Chips and grinding dust must be kept out of a gripper's roller guide. A wiper on each end of each jaw sweeps the channel; with four per gripper that makes 4,000 a year.

Sizes in mm, from the middle plane at the height of the guide ridges:
- Channel walls at 13 either side, floor 3.8 below. A loose linkage cover lies flush in the floor, kept in its seat by the jaws 0.15 above it.
- On each wall a 90 degree ridge, its apex 10.6 from the middle at datum height.
- Underside of the jaw's plate 9.7 above; underside of its stem 3.65 below.
- Two M3 button-head screws into the jaw's end, 5.5 either side at datum height.
- At the end of travel, 1.3 between the jaw's end and a fixed M3 screw across the channel, its axis 5.1 above datum height.
- It must not rub, as the jaw has little force to spare. Coolant mist, up to 100 °C.

A rubbing lip would cost grip force, so this is a close-fitting plate that never touches. It follows the channel's outline with a 0.2 mm gap at the walls and along the ridges' flanks. That pushes chips ahead of it; fine dust can still pass. The plate alone therefore does not keep grinding dust out. So wherever there is such dust, a line of clean, dry air at low pressure takes the place of the plug in the body's M3 purge port, and stays on while the jaws stand still. The air comes in beneath the linkage cover, flows out through the gaps and holds the dust off the rollers. The gaps are about 15 mm² round each of the four wipers and 40 mm² under the jaws' plates, 100 mm² in all, so 10 litres a minute leave at about 1.7 m/s on average; the jaws move at 0.06 m/s. The pressure is kept low so that it can't press the loose cover hard against the jaws.

The foot ends 3.45 mm below the ridge line, 0.2 mm above the jaw's own underside, so it can't catch on anything in the floor. The top stops 0.2 mm short of the jaw's plate.

At 0.8 mm thick it leaves 0.5 mm to the cross screw at the end of travel. The button heads, 5.7 mm across and 1.65 mm high, reach further out but pass 0.75 mm below that screw. Stainless 304 needs no coating against the mist.

The outline is flat, with two notches and two holes, so laser cutting and deburring make it complete. The holes are 3.4 mm for the M3 screws, which leaves some play to centre the plate in the channel before tightening.

CAD program (CadQuery, mm):

```python
"""Wiper."""

from math import sqrt
import cadquery as cq

CHANNEL_W, FLOOR_Z = 26, 30.6
WALL_Y = CHANNEL_W / 2
SCREW_CLEAR = 3.4
WAY_Z = 34.4
WAY_H = 4.8
WAY_APEX_Y = WALL_Y - WAY_H / 2
JAW_TOP_Z = 49.5
PLATE_T = 5.4
JAW_LIFT = 0.15  # the jaws keep the linkage cover in its seat
JAW_Z = FLOOR_Z + JAW_LIFT
JAW_H = JAW_TOP_Z - JAW_Z
STEM_H = JAW_H - PLATE_T
TRACK_Z = WAY_Z - JAW_Z
WIPER_T, WIPER_GAP = 0.8, 0.2  # purge air flows out through the gap and holds off fine dust
WIPER_SCREW_PITCH = 11
BOTH = (1, -1)
WIPER_SCREWS = [(s * WIPER_SCREW_PITCH / 2, 0) for s in BOTH]


def mirrored(half):
    """An outline that is symmetric about its second axis, from its right half."""
    return half + [(-u, v) for u, v in reversed(half)]


def wiper_outline():
    """The channel's section less a running gap, about the middle between the screws; its foot stays above the jaw's, clear of the cover's end."""
    side, notch = WALL_Y - WIPER_GAP, WAY_APEX_Y - WIPER_GAP * sqrt(2)
    return mirrored([(side, WIPER_GAP - TRACK_Z), (side, notch - side), (notch, 0), (side, side - notch),
                     (side, STEM_H - TRACK_Z - WIPER_GAP)])


result = (
    cq.Workplane("XY")
    .polyline(wiper_outline()).close()
    .pushPoints(WIPER_SCREWS).circle(SCREW_CLEAR / 2)
    .extrude(WIPER_T)
)
```
